- 2,400,000 a year, for a cheap polishing drum that holds 48.
- Job: the cutting layer. Its rim carries wax compound and grit over steel, brass and aluminium.
- Datum: the drum's axis.
- Inside: a core tapering from 50.9 mm diameter at mid-length to 50 mm at its ends, with sixteen ridges that measure 52.3 to 51.4 mm across. The ply is glued here with epoxy, and the ridges should bite.
- Beside it: six plies lie between two 0.4 mm facings. Eight such packs fill 97.6 mm when pressed.
- Seam: a spiral from 50 mm radius in to 29 mm, its last full turn starting at 35 mm. At least 15 mm of radius must wear away before the rim gets there.
- Outside: a hood clears 120 mm diameter.
- Load: one pack may take all 152 N of drag, about 25 N a ply.
- Must hold at 6,000 rpm and 80 °C.

The rim has to cut, so the ply is woven sisal, about 1,050 g/m², whose stiff yarn ends hold grit. The pack sets the thickness: 97.6/8 less two facings leaves 11.4 mm, or 1.9 mm for each of six.

A plain ring suits a steel-rule die that cuts rim and hole in one stroke, which keeps them concentric.

- **Rim, 105 mm nominal:** this leaves 2.5 mm of cloth outside the seam's start and 17.5 mm of wear down to its last full turn. A larger ring would fit the hood but use more cloth. The edge stays raw, with yarn ends giving about 0.3 mm of relief.
- **Hole, 51.2 mm:** it clears the core by 0.16 to 0.6 mm for epoxy, while the ridges press 0.1 to 0.5 mm into its edge. At 25 N of drag the glued edge sees about 52 N on 306 mm², or 0.17 MPa. Holding at 6,000 rpm and 80 °C is to be tested.

CAD program (FreeCAD, mm):

```python
"""Sisal ply. A flat woven ring; the yarn ends in its raw rim carry the compound and do the cutting."""

import math

import FreeCAD as App
import Part
from FreeCAD import Vector

DRUM_D = 105
PLY_T = 1.9
HOLE_D = 51.2  # leaves room for glue between the ridges over the core's whole length
YARNS = 96  # the rim is cut round; the weave's yarn ends are drawn on it as an even relief
YARN_RELIEF = 0.3
YARN_R = 2


def polar(radius, angle):
    return Vector(radius * math.cos(angle), radius * math.sin(angle), 0)


rim_r = (DRUM_D - YARN_RELIEF) / 2
tip_r = (DRUM_D + YARN_RELIEF) / 2
yarn_pos = tip_r - YARN_R
step = 2 * math.pi / YARNS
# half the angle over which a yarn end stands proud of the rim
half = math.acos((rim_r**2 + yarn_pos**2 - YARN_R**2) / (2 * rim_r * yarn_pos))

edges = []
for i in range(YARNS):
    a = i * step
    start = polar(rim_r, a - half)
    end = polar(rim_r, a + half)
    next_start = polar(rim_r, a + step - half)
    edges.append(Part.Arc(start, polar(tip_r, a), end).toShape())
    edges.append(Part.Arc(end, polar(rim_r, a + step / 2), next_start).toShape())

ply = Part.Face(Part.Wire(edges)).extrude(Vector(0, 0, PLY_T))
hole = Part.makeCylinder(HOLE_D / 2, PLY_T + 2, Vector(0, 0, -1))

result = ply.cut(hole)
Part.show(result)
```
